At the left end of a driven axle, this part joins a 150 x 120 mm box beam, whose end is flush with the part's outer face, to a 150 x 150 mm box of 4 mm wall that carries the wheel motor outboard. The drum on that motor puts up to 3.2 kN on the ground 400 mm further out and a torque of 850 N m into the joint. The part also holds two 40 mm square tubes of stainless steel 304 that run outwards over the drum, centred 390 mm from the axle at 160 and 33 degrees, counted upwards from straight ahead, and turned by 14 degrees; the drum begins 28 mm outboard, mud is constant, and ten are made a year.

Beam and motor box differ in height, so their upper and lower walls do not meet. A plate between them carries the step.

The drum's 3.2 kN at 400 mm gives 8.8 kN in the box's upper wall, 146 mm from the lower one. Over a 15 mm step that bends 150 mm of 10 mm plate to 53 N/mm², which S355 bears easily.

The plate fits round a beam of nominal size with 1 mm of gap a side, and its opening has corners of 7 mm radius. The mill may deliver the 150 mm side 1.2 mm over, with corners as tight as 6.4 mm: a gap of 0.2 mm would miss that by 0.4 mm a side, while this one leaves 0.4 mm. A wall that bulges by more is drawn in with a clamp. On a beam 1.2 mm under size the gap grows to 1.6 mm, and to about 3 mm at the roundest corners, so the weld fills it from both faces, and is ground flush on the outer one before the motor box goes on. Shims hold the plate central and level on the beam while it is tacked. It stands 16 mm above and below the motor box and 22 mm in front and behind, as room for the welds.

Two arms grow from the same plate, about 97 mm wide where they leave it and about 64 mm at the tubes. They end 32 mm past the tube centres, so a 40 mm square lands fully on the plate at any angle.

It is laser-cut in one piece and powder coated after welding. The stainless tubes are welded on with 309L filler, as plain steel wire would leave a brittle weld, and the coat runs over these welds onto the tubes, so that wet mud does not eat the plate beside them.

The part in CadQuery (millimetres):

```python
"""Scraper carrier left, in side view about the axle: x forward, y up, z inwards from the outer face."""

import cadquery as cq

WELD_GAP = 1  # a side; the beam may come 0.6 a side over
BEAM_W = 150
BEAM_H = 120
OPENING_R = 7  # the beam's corners may be as tight as 6.4
POT_W = 150
SCRAPER_R = 390
SCRAPER_ANGLE = 160
STAY_ANGLE = 33
CARRIER_T = 10


def rectangle(width, height, r):
    return (
        cq.Workplane("XY")
        .rect(width, height)
        .extrude(CARRIER_T)
        .edges("|Z")
        .fillet(r)
    )


def carrier_plate(*arms):
    """Plate round the axle beam, with an arm to each cross tube."""
    plate = rectangle(BEAM_W + 2 * 22, POT_W + 2 * 16, 20)
    arm = (
        cq.Workplane("XY")
        .polyline([(0, -55), (SCRAPER_R + 32, -30), (SCRAPER_R + 32, 30), (0, 55)])
        .close()
        .extrude(CARRIER_T)
        .edges("|Z and >X")
        .fillet(14)
    )
    for a in arms:
        plate = plate.union(arm.rotate((0, 0, 0), (0, 0, 1), a))
    return plate.cut(rectangle(BEAM_W + 2 * WELD_GAP, BEAM_H + 2 * WELD_GAP, OPENING_R))


result = carrier_plate(SCRAPER_ANGLE, STAY_ANGLE)
```
